A micro quadcopter needs a cover over its electronics that also steadies the camera at the nose. Origin at the craft's centre, y towards the tail, heights from the cover's underside.

- It rests on four posts at (±13, ±11), 3.5 mm across, and is held by M2 screws with 3.5 mm heads.
- Two upright camera boards, 18.4 mm wide, pass through its level between y = -19.8 and y = -15.7.
- The rear board is 0.8 mm thick, centred on y = -16.1. Its ears, 4.4 mm across at x = ±12, have their tops at height 0. Keys reach out to x = ±11.2 and up to height 1.4.
- The board must tip neither forwards nor back, and must not lift.
- A receiver of about 1 g is taped underneath near the tail.
- Every gram counts. 10,000 a year; no carbon-fibre sheet.

The cover carries little, so 1 mm woven glass-epoxy is enough, routed from sheet like a bare circuit board.

At the front it forks into two prongs with a bay 20.8 mm wide between them, 1.2 mm clear of the boards on each side. The prongs lie on the ears and keep the camera down. A slot 1.0 mm wide in each prong takes a key with 0.2 mm of play, which stops the board from tipping. A nib 2 mm wide ends 0.1 mm behind the board and backs it near the middle. The prongs widen from 1.8 mm at the tip to about 4 mm at the root, which leaves about 1.6 mm beside each slot.

The plate is 30.4 mm wide at the posts, which leaves 1.1 mm beside each 2.2 mm hole, and narrows to 24.2 mm between them. Diamond, arrow and round windows save roughly a third of a gram. Their corners are rounded by 0.55 mm, so a small cutter can make them. The tail has a notch 7.6 mm wide.

The model, in build123d:

```python
"""Top plate."""

import math
from build123d import *

SIDES = (-1, 1)
ROOT_R = 2
CAMERA_SLOT_W = 1
POST_X, POST_Y = 13, 11
SCREW_HOLE = 2.2
POSTS = [(sx * POST_X, sy * POST_Y) for sy in SIDES for sx in SIDES]
TOP_T = 1.0
TOP_W, TOP_WAIST_W, TOP_WAIST_Y, TOP_SHOULDER_Y = 30.4, 24.2, 6, 9
TOP_TAIL_Y, TOP_CORNER_R = 17.4, 3.5
NOTCH_W, NOTCH_Y = 7.6, 14.4
PRONG_Y, PRONG_TIP_X, PRONG_ROOT_Y = -20.2, 12.2, -12.4
BAY_W, BAY_Y = 20.8, -14.3
NIB_X, NIB_W, KEEPER_X = 2.2, 2, 12  # the nib backs the rear board, and a slot in each prong takes one of its keys
WINDOW_R = 0.55
BIG_DIAMOND, SMALL_DIAMOND, DIAMOND_X, DIAMOND_Y = (12.4, 9.4), (8, 6.8), 5, 6.4
ARROW_X, ARROW_TIP_X, ARROW_Y, ARROW_H = 6.5, 11.2, 13.6, 5.2
ROUND_WINDOW_Y, ROUND_WINDOW_D = 10.4, 3.7
CAMERA_T = 0.8
CAMERA_Y, STACK_GAP = -19, 2.5
VTX_Y = CAMERA_Y + STACK_GAP
VTX_BACK_Y = VTX_Y + CAMERA_T


def corners_near(sketch, points, reach=0.3):
    """The sketch's corners at these points."""
    return [v for v in sketch.vertices() if any(math.dist((v.X, v.Y), p) < reach for p in points)]


def both_sides(points):
    """A closed outline from its half on +x."""
    return [*points, *[(-x, y) for x, y in reversed(points)]]


edge, waist = TOP_W / 2, TOP_WAIST_W / 2
tip = VTX_BACK_Y + (CAMERA_SLOT_W - CAMERA_T) / 2
nib = [(NIB_X - NIB_W / 2, BAY_Y), (NIB_X - NIB_W / 2, tip), (NIB_X + NIB_W / 2, tip), (NIB_X + NIB_W / 2, BAY_Y)]
prong = [(BAY_W / 2, BAY_Y), (BAY_W / 2, PRONG_Y), (PRONG_TIP_X, PRONG_Y)]
flank = [(edge, PRONG_ROOT_Y), (edge, -TOP_SHOULDER_Y), (waist, -TOP_WAIST_Y), (waist, TOP_WAIST_Y), (edge, TOP_SHOULDER_Y)]
corner = [(edge, TOP_TAIL_Y)]
notch = [(NOTCH_W / 2, TOP_TAIL_Y), (NOTCH_W / 2, NOTCH_Y)]
with BuildPart() as plate:
    with BuildSketch() as outline:
        Polygon(*nib, *both_sides(prong + flank + corner + notch), align=None)
        fillet(corners_near(outline, both_sides(corner)), TOP_CORNER_R)
        fillet(corners_near(outline, both_sides(flank)), ROOT_R)
        fillet(corners_near(outline, nib + both_sides(prong + notch), 0.01), WINDOW_R)
    extrude(amount=TOP_T)
    with BuildSketch() as windows:
        for (w, h), places in ((BIG_DIAMOND, Locations((0, 0))), (SMALL_DIAMOND, GridLocations(2 * DIAMOND_X, 2 * DIAMOND_Y, 2, 2))):
            with places:
                Polygon((w / 2, 0), (0, h / 2), (-w / 2, 0), (0, -h / 2), align=None)
        for side in SIDES:
            Polygon(*[(side * ARROW_X, ARROW_Y - ARROW_H / 2), (side * ARROW_TIP_X, ARROW_Y), (side * ARROW_X, ARROW_Y + ARROW_H / 2)][::side], align=None)
        fillet(windows.vertices(), WINDOW_R)
        with Locations((0, ROUND_WINDOW_Y)):
            Circle(ROUND_WINDOW_D / 2)
        with Locations(*POSTS):
            Circle(SCREW_HOLE / 2)
        with Locations(*[(side * BAY_W / 2, VTX_Y + CAMERA_T / 2) for side in SIDES]):
            SlotOverall(2 * KEEPER_X - BAY_W, CAMERA_SLOT_W)
    extrude(amount=TOP_T, mode=Mode.SUBTRACT)

result = plate.part
```
